- Holds a terminal rail upright on the narrow side of a slotted post.
- Datum: the centre line of the post's side slot, at the rail's middle height; y to the back, z up.
- Post side: 30 wide, with one vertical slot for M5 T-nuts. A screw may enter it by 9 mm.
- Rail: 15 mm top hat, 140 long, its centre at y +5 to leave room for wires in front. It is held by M3 x 8 screws through its 1 mm floor at z ±55.
- Terminals are pushed onto the rail from its upper end and cover its screws. They are 22 wide and start 2.5 mm above the rail's foot.
- Behind: a box on the post's back juts 10 mm past this side, from y +15 backwards, between z -71 and 33. Plate and terminals must clear it.
- The plate should come off the post with rail and terminals complete.
- Load: a screwdriver pressed into a terminal.
- Keep within 200 mm of height. Yearly need: 200.

The rail sits 5 mm beside the only slot, so it cannot be screwed straight to the post. This plate bridges the offset.

To let the wired strip come off whole, the post's screws must stay reachable. They stand beyond the rail's ends, at z 78 and -84, which makes the plate 180 tall. Their M5 heads are sunk 5.5 mm, so terminals slide on over the upper one.

The plate is 8 mm thick. That holds the terminals 10.5 mm off the post, 0.5 mm clear of the box. The rail screws reach 7 mm into it and stop short of the post. Under the M5 heads 2.5 mm remains, and an M5 x 10 enters the slot by 7.5 mm.

A width of 29.5 keeps it within the post's side, with its back edge at y +14.5, 0.5 mm short of the box. All holes open to the rail side, so 6061 flat bar is milled, drilled and tapped in one clamping.

The part in FreeCAD (millimetres):

```python
"""Terminal plate.

The origin lies on the rail's centre line, 5 behind the slot's, in the face that takes the rail; x points away from the post.
"""

import FreeCAD as App
import Part
from FreeCAD import Vector

CLEARANCE = {2.5: 2.9, 3: 3.4, 4: 4.5, 5: 5.5, 6: 6.6}
COUNTERBORE = {2.5: 4.8, 4: 8, 5: 9.5}
COLUMN_Y = 125
HEAD_SINK = 5.5
SIDE_PLATE_T = 8
STRIP_Y = 130
STRIP_PLATE_Y = (-20, 9.5)
STRIP_PLATE_Z = (-94, 86)
RAIL_SCREWS = [Vector(0, 0, z) for z in (-55, 55)]
STRIP_SCREWS = [Vector(0, COLUMN_Y - STRIP_Y, z) for z in (-84, 78)]
EX = Vector(1, 0, 0)


def block(x, y, z):
    return Part.makeBox(x[1] - x[0], y[1] - y[0], z[1] - z[0], Vector(x[0], y[0], z[0]))


def bored(shape, point, d, depth):
    return shape.cut(Part.makeCylinder(d / 2, depth, point, -EX))


def counterbored(shape, point, m, sink, through):
    shape = bored(shape, point, CLEARANCE[m], through)
    return bored(shape, point, COUNTERBORE[m], sink)


part = block((-SIDE_PLATE_T, 0), STRIP_PLATE_Y, STRIP_PLATE_Z)
for p in STRIP_SCREWS:
    part = counterbored(part, p, 5, HEAD_SINK, SIDE_PLATE_T)
for p in RAIL_SCREWS:
    part = bored(part, p, 3, SIDE_PLATE_T)

result = part
Part.show(result)
```
